Wanted: the upper half of a clamp that holds a motor seat on a drone's arm. Datum: the arm's axis at the clamp's mid-length, Z up.

- The arm is a 25 mm tube with a 3.03 mm reamed hole in its top, at the datum.
- A lower half closes from below, with M3 screws at y = ±15 that reach up to z = 8.
- A 3 mm motor plate lies at z = 19. It is held by M3 x 8 screws from above, also at y = ±15, and has a 5.8 mm hole at y = 0. Nothing may rise above the plate's top there.

The motor lifts this half with 22 N. The half must fix the motor's roll on the arm, and keep it when the plate is removed. It may take up to 12 mm of the arm's length and 45 mm of width. We build 6,000 a year and cannot pay for an extrusion die.

Roll is fixed by a screw rather than by friction. An M3 x 8 key screw goes down the middle, and its tip passes 2 mm into the arm's reamed hole. A 6 mm recess, 0.5 mm deep, sinks its 3 mm head to 0.5 mm below the top of the motor plate. The key belongs to the clamp, so it stays when the plate comes off.

The half is milled from 6061-T6, 37 mm wide, 18.5 mm high and 8.5 mm thick. It stops 0.5 mm above the arm's axis, so it closes on the tube before it can meet the lower half.

The outer M3 threads run right through. Screws from below use the bottom 7.5 mm and plate screws the top 5 mm, with 6 mm between their tips. At y = ±15 the threads leave 1 mm of metal beside the bore. The bore's edges are chamfered 0.3 mm to spare the tube.

The model, in CadQuery:

```python
"""Tip clamp. The upper half. Its key screw goes in first, and enters the tube as the clamp is laid on; pinch and plate screws share the outer threads."""

import cadquery as cq

OVERALL_HEIGHT = 50
M3 = 3
M2 = 2
HEADS = {M3: (5.5, 3, 2.5), M2: (3.8, 2, 1.5)}
EDGE_BREAK = 0.3
TUBE_D = 25
TIP_T = 3
TIP_W = 37
CLAMP_T = 8.5
CLAMP_H = OVERALL_HEIGHT - 2 * (HEADS[M3][1] + TIP_T)
CLAMP_SCREW_Y = 15
CLAMP_GAP = 1  # left between clamp and cap, so that they close on the tube
KEY_RECESS_D, KEY_RECESS = 6, 0.5  # sinks the key screw's head this far under the motor's seat


def half_clamp(side):
    """The blank of a clamp's upper (1) or lower (-1) half; X runs along the tube."""
    tube = cq.Workplane("YZ").circle(TUBE_D / 2).extrude(CLAMP_T, both=True)
    return (
        cq.Workplane("YZ")
        .center(0, side * (CLAMP_H + CLAMP_GAP) / 4)
        .rect(TIP_W, (CLAMP_H - CLAMP_GAP) / 2)
        .extrude(CLAMP_T / 2, both=True)
        .cut(tube)
        .edges("%CIRCLE")
        .chamfer(EDGE_BREAK)
    )


blank = half_clamp(1)
clamp = (
    blank.faces(">Z")
    .workplane(origin=(0, 0, 0))
    .cboreHole(M3, KEY_RECESS_D, KEY_RECESS)
    .pushPoints([(0, CLAMP_SCREW_Y), (0, -CLAMP_SCREW_Y)])
    .hole(M3)
)

result = clamp
```
